Trim discs imitate the road wheels of a toy's fixed tracks, and some of them hide an assembly screw. Four go on each toy, 400,000 a year.

Datum: the disc's axis, with z = 0 on the floor of the dish where it sits and z outward.
- The dish has a radius of 9.3 mm at its floor and 11.3 mm at z = 3.4, where it meets a flat side plate.
- The belt's raised edge follows less than half of the disc's rim, at a radius of 12.9 mm, and rises to z = 4.6. Beside the rest of the rim the plate lies open, and a blade can reach it there. The disc must not stand out past the belt's edge.
- In the dish's middle is a round hole, 5.1 mm at its mouth and narrowing by 0.6 degrees a side. In some places it is only 5.5 mm deep.
- No screw or glue: the disc is pushed in by hand, stays on through parcel drops, and can be pried out for repair.

A disc that holds by friction alone needs a grip that forgives moulding scatter. The peg is a little slimmer than its hole, about 4.8 mm, and carries six small ribs that bite 0.05 mm into the hole's wall. They crush to fit, where a plain press peg would be loose or split something. The ribs taper as the hole does, so they bite along their full 4.2 mm. The peg is 5 mm long, short of the shallowest hole's floor, and hollow so that its root puts less plastic behind the visible face. A hollow that ends at z = 2 is not enough: the hub round it is solid for 3 mm, 2.5 times the face's 1.2 mm wall, the stud over it is 2.6 mm thick, and both sink. So the hub's back has a ring groove 1.8 mm deep between radii of 2.7 and 3.5 mm, just outside the ribs so that the mould draws straight, and the hollow runs up to z = 3.2, 1.4 mm under the stud's top. The thickest spot left is 1.7 mm, under the stud's foot, where a faint sink falls in the corner.

The disc is 25.6 mm across. Its rim lies on the side plate and covers the dish's edge by 1.5 mm, which hides the joint. The middle drops into the dish, so the face looks like a deep wheel, with a hub and a stud. Stud and rim end level with the belt's edge at z = 4.6.

It is moulded in ABS, parted behind the rim where the line is not seen.

The part in build123d (millimetres):

```python
"""Large wheel face."""

import math
from build123d import *

DRAFT = 0.6
PLATE_FACE = 37.3
DISH_FLOOR = 33.9
BIG_FACE = 12.8
FACE_PEG = 5
PEG_RIBS = 6
RIB_BITE = 0.05


def step(point, length, angle):
    return point[0] + length * math.cos(math.radians(angle)), point[1] + length * math.sin(math.radians(angle))


def polar(r, angle):
    return step((0, 0), r, angle)


Z = Vector(0, 0, 1)


def slope(degrees):
    return math.tan(math.radians(degrees))


def post(at, way, d, length, draft=DRAFT):
    """A boss or a cored hole: d across where it starts, and wider by the draft along its way."""
    plane = Plane(Vector(at), z_dir=way)
    return Solid.make_cone(d / 2, d / 2 + length * slope(draft), length, plane) if draft else Solid.make_cylinder(d / 2, length, plane)


def turned(*points):
    """A body of revolution about z, from (r, z) points. A point with a third number is the middle of an arc."""
    with BuildPart() as body:
        with BuildSketch(Plane.XZ):
            with BuildLine():
                for k, point in enumerate(points):
                    if len(point) == 3:
                        ThreePointArc(points[k - 1], point[:2], points[(k + 1) % len(points)])
                    elif len(points[k - 1]) == 2:
                        Line(points[k - 1], point)
            make_face()
        revolve(axis=Axis.Z)
    return body.part


r = BIG_FACE

rim, hub = PLATE_FACE - DISH_FLOOR, 0.36 * r
groove = [(2.7, 0), (2.72, 1.8), (3.48, 1.8), (3.5, 0)]  # it cores the hub from behind, clear of the peg's ribs
with BuildPart() as face:
    add(turned((1.2, -FACE_PEG), (FACE_PEG / 2 - 0.35, -FACE_PEG), (FACE_PEG / 2 - 0.15, -FACE_PEG + 0.5), (FACE_PEG / 2 - 0.09, 0), *groove, (r - 3.6, 0), (r - 1.6, rim), (r, rim), (r - 0.1, rim + 1.2),
               (r - 2.3, rim + 1.2), (r - 4.4, 1.2), (hub, 1.2), (hub - 0.8, 3), (1.9, 3.1), (1.45, 4.1, 0), (0.5, 4.6), (0, 4.6), (0, 3.2), (1.1, 3.2)))
    crest, grip = FACE_PEG / 2 + 0.05 + RIB_BITE, FACE_PEG - 0.8
    add([post((*polar(crest - 0.35, turn), 0), -Z, 0.7, grip, -DRAFT) for turn in range(0, 360, 360 // PEG_RIBS)])

result = face.part
```
